This leg carries the steel point of a school compass. Origin on the pivot axis, z along it. Shut, the leg runs to −y and meets the other leg on x = 0; it opens 60° towards +x.

It turns on a 3.9 mm sleeve, between a 0.8 mm plate at z = 0.4 and a washer at z = 2.4. The other leg turns below, within radius 7. This leg drives the plate by a 1.7 mm notch at (−3.8, 2.2). The plate's tail, 2.7 wide, reaches y = −10 when shut.

Wide open, the legs stop on each other between radii 6 and 7: the other's lug arrives at −42° from +x, its shoulder at 102°.

The point's shank, 1.6 mm by 5, with a straight knurl 1.68 mm over its crests for a press fit, enters at (1.6, −90.4), tilted 14° so its tip leans towards the other leg; 5 mm stands out.

Tip loads: 10 N against the stop, 7 N along z. Keep it light and rustproof. 500,000 yearly.

Eye, driving pin, lug and shoulder all have to sit on one stiff leg. Zinc die casting gives them in one shot at this volume. Copper, nickel and chrome plating protects the zinc from corrosion.

The eye gets the full 2 mm between plate and washer. The side load puts 7 × 95 = 665 N mm on it; across the bore, 6.6 mm of metal sees about 150 MPa, against roughly 220 MPa yield. The step behind the eye is rounded, and the shank there swells to 4.8 mm before thinning to 3.4 mm.

The pin is 1.6 mm across and 0.5 mm high, so it stays within the plate. A notch 1.6 mm wide by the inner edge clears the plate's tail.

To save mass, a crescent recess in each face leaves a 0.9 mm web beside a bowed outer rib. The outer sides have 2° of draft from the leg's middle plane.

The foot is square to the point, so the drill for the blind 1.6 mm socket starts true.

CAD program (FreeCAD, mm):

```python
"""Point leg."""

from math import acos, asin, atan2, cos, degrees, radians, sin, tan
import FreeCAD as App
import Part
from FreeCAD import Vector

WIDEST = 60
PLAY = 0.2
DRAFT = 2
EYE_T, PLATE_T, PIVOT_HOLE = 2, 0.8, 4
STACK = 2 * EYE_T + PLATE_T
LEG_T, LEG_W, EDGE_R = 3.4, 5.3, 0.4
SWELL_Y, SWELL_R = (-7.5, -16), 20  # between these the shank thins from the thickness of the stack to its own
WEB_T = 0.9  # left between the recess and its twin in the rear face
NOTCH_W, NOTCH_L = 1.6, 10.5
LAP_R = 6  # the step of the half-lapped eye, rounded at its root
GUSSET_AT = 233  # from this angle a tangent carries the eye on into the full shank
STOP_AT, LUG_R, LUG_SPAN = -42, 7, 10  # wide open, a lug on each eye meets a shoulder of the other shank
LUG_AT = 180 - 2 * WIDEST - STOP_AT
PIN_D, PIN_H, PIN_ARM = 1.6, 0.5, 4.4  # the pin that drives the plate
STRAIGHT_L = 25  # where the back begins to bow out
POINT_LEG_L, POINT_BOW, POINT_RECESS = 90, (6.3, -41), (6, -58, 95)  # recess: x and y of its apex, radius
FOOT_W, POINT_LEAN = 3.3, 14
POINT_D = 1.6
SOCKET_L = 5
FOOT = App.Placement(Vector(0, -POINT_LEG_L, 0), App.Rotation(Vector(0, 0, 1), -POINT_LEAN))
SOCKET = FOOT * App.Placement(Vector(FOOT_W / 2, 0, 0), App.Rotation(Vector(1, 0, 0), 90))  # z points out of the foot
ORIGIN, UP, DOWN = Vector(0, 0, 0), Vector(0, 0, 1), Vector(0, 0, -1)


def slope(height, angle=DRAFT):
    return height * tan(radians(angle))


def polar(radius, angle):
    return Vector(radius * cos(radians(angle)), radius * sin(radians(angle)), 0)


def outside(a, b, draft=DRAFT):
    """All that lies to the right of the line from a to b, behind a wall that leans to the left."""
    block = Part.makeBox(200, 20, 20, Vector(-100, -20, -10))
    along = degrees(atan2(b.y - a.y, b.x - a.x))
    block.Placement = App.Placement(a, App.Rotation(UP, along) * App.Rotation(Vector(1, 0, 0), -draft))
    return block


def lap():
    """The room beside an eye, for the plate and for the other eye with its lug."""
    reach = LUG_R + 2
    top = PLATE_T / 2

    def disc(radius):
        return Part.makeCone(
            radius + slope(STACK - top), radius - slope(top), STACK, Vector(0, 0, top - STACK))

    shoulder = Part.makeBox(2 * reach, 2 * reach, 2 * STACK, Vector(0, -2 * reach, -STACK))
    shoulder = shoulder.cut(outside(polar(reach + 1, STOP_AT), polar(LAP_R - 1, STOP_AT), -DRAFT))
    shoulder = shoulder.cut(outside(Vector(NOTCH_W, -LAP_R + 1, 0), Vector(NOTCH_W, -2 * reach, 0), -DRAFT))
    step = disc(LAP_R)
    step = step.makeFillet(EDGE_R, [e for e in step.Edges if e.BoundBox.ZMin > 0])
    return disc(reach).cut(shoulder).fuse(step).removeSplitter()


# the upper half: eye with gusset, back with lug, neck beside the notch, and shank, overlapping inside
half_t = STACK / 2 + PLAY


def section(point, outward, width=3.3):
    """An upright section of the leg, with its drafted wall at point, facing the angle outward."""
    inner = point - polar(width, outward)
    rise = Vector(0, 0, half_t)
    outer = point - polar(slope(half_t), outward) + rise
    return Part.Face(Part.makePolygon([inner, point, outer, inner + rise, inner]))


def bend(start, outward, end):
    """Centre and angle of the arc to end that leaves start square to the angle outward."""
    chord = end - start
    radius = chord.dot(chord) / (2 * chord.dot(polar(1, outward)))
    return start + polar(radius, outward), degrees(2 * asin(chord.Length / (2 * radius)))


lug_start = LUG_AT - LUG_SPAN
core = Part.makeCylinder(LEG_W - 0.5, half_t)
eye = section(polar(LEG_W, lug_start), lug_start).revolve(ORIGIN, UP, GUSSET_AT - lug_start)
gusset = section(polar(LEG_W, GUSSET_AT), GUSSET_AT).extrude(polar(7, GUSSET_AT + 90))

back_end = lug_start - degrees(acos(LEG_W / LUG_R))
back = section(Vector(LEG_W, 0, 0), 0).extrude(Vector(0, -12, 0))
back_round = section(Vector(LEG_W, 0, 0), 0).revolve(ORIGIN, UP, back_end)
lug = section(polar(LEG_W, back_end), back_end).extrude(polar(6.5, back_end + 90))
lug = lug.cut(outside(polar(LUG_R, lug_start), polar(LUG_R, LUG_AT)))
lug = lug.cut(outside(polar(LUG_R, LUG_AT), polar(-12, LUG_AT)))

neck = section(Vector(NOTCH_W, -6, 0), 180, 2.4).extrude(Vector(0, -7, 0))

foot = FOOT.multVec(Vector(FOOT_W, 0, 0))
straight_end, bow = Vector(LEG_W, -STRAIGHT_L, 0), Vector(*POINT_BOW, 0)
shank_w = 9  # beyond the front of the shank, which is trimmed below
straight = section(straight_end, 0, shank_w).extrude(Vector(0, STRAIGHT_L - NOTCH_L + 1, 0))
centre, turn_out = bend(straight_end, 0, bow)
bow_out = section(straight_end, 0, shank_w).revolve(centre, UP, turn_out)
centre, turn_in = bend(bow, turn_out, foot)
bow_in = section(bow, turn_out, shank_w).revolve(centre, DOWN, 1 - turn_in)  # a degree past the foot
shank = straight.fuse(bow_out).fuse(bow_in)
front_top, front_end = Vector(0, -NOTCH_L, 0), Vector(0, -POINT_LEG_L, 0)
shank = shank.cut(outside(Vector(LEG_W, -NOTCH_L, 0), front_top))
shank = shank.cut(outside(front_top, front_end))
shank = shank.cut(outside(front_end, foot))

leg = core.multiFuse([eye, gusset, back, back_round, lug, neck, shank]).removeSplitter()

# thin the shank behind the eye
lean = atan2((STACK - LEG_T) / 2, SWELL_Y[0] - SWELL_Y[1])
reach = SWELL_R * tan(lean / 2)
run, drop = reach * cos(lean), reach * sin(lean)


def side(y, z):
    return Vector(-POINT_LEG_L, y, z)


def lines(*points):
    return Part.makePolygon(list(points)).Edges


def tangent_arc(start, tangent, end):
    """An arc of less than half a turn that leaves start along the unit vector tangent."""
    chord = end - start
    across = chord - tangent * chord.dot(tangent)
    to_centre = across * (chord.dot(chord) / (2 * across.dot(across)))
    centre = start + to_centre
    outward = (start + end) * 0.5 - centre
    middle = centre + outward * (to_centre.Length / outward.Length)
    return Part.Arc(start, middle, end).toShape()


upper = side(SWELL_Y[0] + reach, STACK / 2), side(SWELL_Y[0] - run, STACK / 2 - drop)
lower = side(SWELL_Y[1] + run, LEG_T / 2 + drop), side(SWELL_Y[1] - reach, LEG_T / 2)
swell = Part.Wire(
    lines(side(POINT_LEG_L, STACK), side(POINT_LEG_L, STACK / 2), upper[0])
    + [tangent_arc(upper[0], Vector(0, -1, 0), upper[1])]
    + lines(upper[1], lower[0])
    + [tangent_arc(lower[0], Vector(0, -cos(lean), -sin(lean)), lower[1])]
    + lines(
        lower[1],
        side(-2 * POINT_LEG_L, LEG_T / 2),
        side(-2 * POINT_LEG_L, STACK),
        side(POINT_LEG_L, STACK),
    )
)
leg = leg.cut(Part.Face(swell).extrude(Vector(2 * POINT_LEG_L, 0, 0))).removeSplitter()


def faces_up(face):
    u0, u1, v0, v1 = face.ParameterRange
    return face.normalAt((u0 + u1) / 2, (v0 + v1) / 2).z > 0.9


# round the rim of the upper face
top = [f for f in leg.Faces if faces_up(f)]
edges = [e for f in top for e in f.Edges]
rim = [e for e in edges if sum(e.isSame(other) for other in edges) == 1]
leg = leg.makeFillet(EDGE_R, rim)

# a crescent recess in each face
x, y, radius = POINT_RECESS
depth = (LEG_T - WEB_T) / 2
recess = Part.makeCone(radius - depth, radius + depth, 2 * depth)
recess.Placement = App.Placement(Vector(x - radius, y, WEB_T / 2), App.Rotation(UP, 180))
leg = leg.cut(recess)
leg = leg.fuse(leg.mirror(ORIGIN, UP)).removeSplitter()

# the half-lapped eye with its pivot hole and pin
leg = leg.cut(lap())
leg = leg.cut(Part.makeCone(PIVOT_HOLE / 2, PIVOT_HOLE / 2 + slope(EYE_T), EYE_T, Vector(0, 0, PLATE_T / 2)))
pin_at = polar(-PIN_ARM, -WIDEST / 2) + Vector(0, 0, PLATE_T / 2 - PIN_H)
leg = leg.fuse(Part.makeCone(PIN_D / 2 - slope(PIN_H), PIN_D / 2, PIN_H, pin_at))

# the socket for the point
bore = Part.makeCylinder(POINT_D / 2, 2 * SOCKET_L, Vector(0, 0, -SOCKET_L))
tip = Part.makeCone(0, POINT_D / 2, 0.3 * POINT_D, Vector(0, 0, -SOCKET_L - 0.3 * POINT_D))
for tool in (bore, tip):
    tool.Placement = SOCKET
    leg = leg.cut(tool)

result = leg.removeSplitter()
Part.show(result)
```
